- Three of these pins lock two plywood crank webs together at a fixed angle, through an aluminium crank pin that is split at its middle.
- Holes: 0.75 mm in diameter, on a 2.3 mm radius, in line through 3.0 mm of plywood, 4.0 mm of aluminium and glue, and another 3.0 mm of plywood.
- Spokes sweep over the outer faces of both webs, so neither end may stand out, even with some scatter in the stack.
- The joint carries up to 470 N mm about the crank pin's axis, and the halves of the crank pin only touch.
- Assembly: slid in by hand with epoxy, without force, as plywood splits easily.
- Dry to damp rooms; rust would stain the wood.
- 360 a year.

Sharing 470 N mm among three pins on a 2.3 mm radius puts 68 N on each, where the two halves meet. In 0.7 mm wire that is 68 / 0.385 = 177 MPa of mean shear, and bending in the holes adds to it. Soft wire would yield, so I take spring-hard 301 stainless, which doesn't stain the wood either.

The 0.7 mm diameter leaves 0.05 mm in the hole, enough to slide in and hold a film of epoxy. A press fit could split the plywood.

The stack is 10.0 mm deep. I crop the wire to 9.6 mm, so each end lies 0.2 mm under its face, out of the spokes' way. It still reaches through 2.8 mm of each web.

The wire machine straightens the wire, crops it and chamfers both ends by 0.15 mm, so they enter the next hole without shaving it.

The part in CadQuery (millimetres):

```python
"""Key wire. Three of them pass through two webs and their journals, and fix the angle between the webs."""

import cadquery as cq

SHEET = 3
SIDE_PLAY = 0.4                 # of a spoke between the flanges; at half of this it cocks and binds
FLANGE_THICK = 0.25
GLUE_LINE = 0.05                # under a flange; it grows by what the web lacks in thickness
JOURNAL_LONG = FLANGE_THICK + (SHEET + SIDE_PLAY) / 2
KEY_D = 0.7
KEY_CHAMFER = 0.15
KEY_SINK = 0.2                  # under each web's face, over which the next spoke sweeps
THROW_PITCH = SHEET + 2 * (GLUE_LINE + JOURNAL_LONG)  # over the noses of a web's two journals
KEY_LONG = THROW_PITCH + SHEET - 2 * KEY_SINK

wire = (
    cq.Workplane("XY")
    .circle(KEY_D / 2)
    .extrude(KEY_LONG)
    .faces("<Z or >Z")
    .edges()
    .chamfer(KEY_CHAMFER)
)

result = wire
```
